Low round the drive end of a driverless pallet truck runs a guard that keeps feet from the wheels and carries the bumper. Measured from the drive wheel's axis and the floor, it fixes to six M6 pads 80 mm high: two facing forward at 186 mm ahead, 135 mm either side of centre, and two on each flank at 324 mm out, 15 and 78 mm behind. A lidar looks out at the centre; its body is 42 mm wide from 102 to 137 mm up, with a 34 mm dome hanging to 74 mm, and two M4 screws 38 mm either side at 120 mm hold it. Seen from in front, the bumper's lead enters 80 mm right of centre, 59.5 mm up. A cover stands just inside, its lower edge 149 mm up. Moving walls begin 121 mm behind the axis. It takes bumps at walking pace; 300 a year.

Bumps and feet call for a continuous steel band without corners to catch. A 4 mm S235 strip, laser-cut flat and rolled at four corners, gives that in one piece.

It is 127 mm high, from 35 to 162 mm above the floor, so its top edge hides the lower edge of the inner cover. Its own lower edge is set at 35 mm to keep feet out: an edge 13 mm higher, at 48 mm, would let the toe of a shoe under the band, and the castors turn about 25 mm behind it. The front is 390 mm wide and the corners are cut back at 30°, with 40 mm outside radii. The flanks are 656 mm apart and end 110 mm behind the axis, 11 mm short of the moving walls.

The lidar's opening has two steps. A window 62 × 40 mm passes the body, and a slot 38 mm wide runs on down to 72 mm for the dome, so less of the band is cut away than by one opening of full width. The window still leaves 10 mm free on each side of the body. Six 7 mm holes give the M6 screws 0.5 mm of play each way. A 10 mm hole passes the bumper's lead. After the bumper's supports are welded on, it is powder-coated.

CAD program (build123d, mm):

```python
"""Skirt."""

import math
from build123d import *

def tan(angle):
    return math.tan(math.radians(angle))


def cos(angle):
    return math.cos(math.radians(angle))


def sin(angle):
    return math.sin(math.radians(angle))


def polar(radius, angle, centre=(0, 0)):
    return centre[0] + radius * cos(angle), centre[1] + radius * sin(angle)


def pair(*points):
    """Each point and its mirror image across the middle."""
    return [(side * p[0], *p[1:]) for p in points for side in SIDES]


SIDES = (-1, 1)
RIGHT = (1, 0, 0)
BACK = (0, 1, 0)
UP = (0, 0, 1)
CLEAR = {3: 3.4, 4: 4.5, 5: 5.5, 6: 6.6, 8: 9, 10: 11}
HALF_WIDTH = 328
SKIRT_FRONT, SKIRT_BACK, SKIRT_FLAT, SKIRT_CUT, SKIRT_R, SKIRT_T = -190, 110, 195, 30, 40, 4
SKIRT_Z = (35, 162)  # low enough to keep the toe of a shoe from the castors
SKIRT_CORNER = SKIRT_FRONT + (HALF_WIDTH - SKIRT_FLAT) * tan(SKIRT_CUT)
SKIRT_SCREW_X, SKIRT_SCREW_Z = 135, 80
SKIRT_SCREW_Y = (15, 78)
BUMPER_Z = 59.5
BLOCK_X = 80
EDGE_HOLE = 10
LOW_LIDAR_Z = 120
LOW_LIDAR_SCREW = 38
ADD = Mode.ADD
CUT = Mode.SUBTRACT
WAYS = {"x": RIGHT, "y": BACK, "z": UP}


def heading(a, b):
    return math.degrees(math.atan2(b[1] - a[1], b[0] - a[0]))


def outline(*points):
    """A polygon through (u, v), or (u, v, radius) where the corner is rounded."""
    with BuildSketch() as sketch:
        Polygon(*[p[:2] for p in points], align=None)
        for p in points:
            if len(p) > 2 and p[2]:
                fillet(sketch.vertices().sort_by_distance((*p[:2], 0))[0], p[2])
    return sketch.sketch


def rect(us, vs, radius=0):
    """A rectangle between two pairs of limits; a single number is a half width."""
    (u0, u1), (v0, v1) = [limits if isinstance(limits, tuple) else (-limits, limits) for limits in (us, vs)]
    return outline((u0, v0, radius), (u1, v0, radius), (u1, v1, radius), (u0, v1, radius))


def about(middle, half):
    return middle - half, middle + half


def discs(diameter, *centres):
    with BuildSketch() as sketch:
        with Locations(*(centres or [(0, 0)])):
            Circle(diameter / 2)
    return sketch.sketch


def strip(thickness, *points):
    """The section of a bent sheet: one face runs through (u, v, bend radius of that face), and the metal lies to its left."""
    ways = [heading(a, b) for a, b in zip(points, points[1:])]
    other = []
    for p, before, after in zip(points, ways[:1] + ways, ways + ways[-1:]):
        turn = (after - before + 180) % 360 - 180
        radius = p[2] - math.copysign(thickness, turn) if len(p) > 2 else 0
        other.append((*polar(thickness / cos(turn / 2), before + turn / 2 + 90, p), radius))
    return outline(*points, *reversed(other))


def plane(axis, offset):
    """Sketches across x are drawn in (y, z), across y in (x, z), across z in (x, y)."""
    return {"x": Plane.YZ.offset(offset), "y": Plane.XZ.offset(-offset), "z": Plane.XY.offset(offset)}[axis]


def prism(axis, sketch, start, end, mode=ADD):
    """Extrudes a sketch along an axis of the part that is being built."""
    extrude(plane(axis, min(start, end)) * sketch, abs(end - start), dir=WAYS[axis], mode=mode)


def skirt_line(back, inset=0):
    """The right half of the skirt in plan, from the front backward."""
    return [(SKIRT_FLAT - inset * tan(SKIRT_CUT / 2), SKIRT_FRONT + inset, SKIRT_R - inset),
            (HALF_WIDTH - inset, SKIRT_CORNER + inset * tan(45 - SKIRT_CUT / 2), SKIRT_R - inset), (HALF_WIDTH - inset, back)]


right = skirt_line(SKIRT_BACK)
with BuildPart() as part:
    prism("z", strip(SKIRT_T, *[(-p[0], *p[1:]) for p in reversed(right)], *right), *SKIRT_Z)
    prism("y", rect(31, about(LOW_LIDAR_Z, 20), 3) + rect(19, (LOW_LIDAR_Z - 48, LOW_LIDAR_Z), 3), -200, -180, CUT)
    prism("y", discs(CLEAR[4], *pair((LOW_LIDAR_SCREW, LOW_LIDAR_Z))), -200, -180, CUT)
    prism("y", discs(7, *pair((SKIRT_SCREW_X, SKIRT_SCREW_Z))), -200, -180, CUT)
    prism("y", discs(EDGE_HOLE, (BLOCK_X, BUMPER_Z)), -200, -180, CUT)
    prism("x", discs(7, *[(y, SKIRT_SCREW_Z) for y in SKIRT_SCREW_Y]), -HALF_WIDTH, HALF_WIDTH, CUT)

result = part.part
```
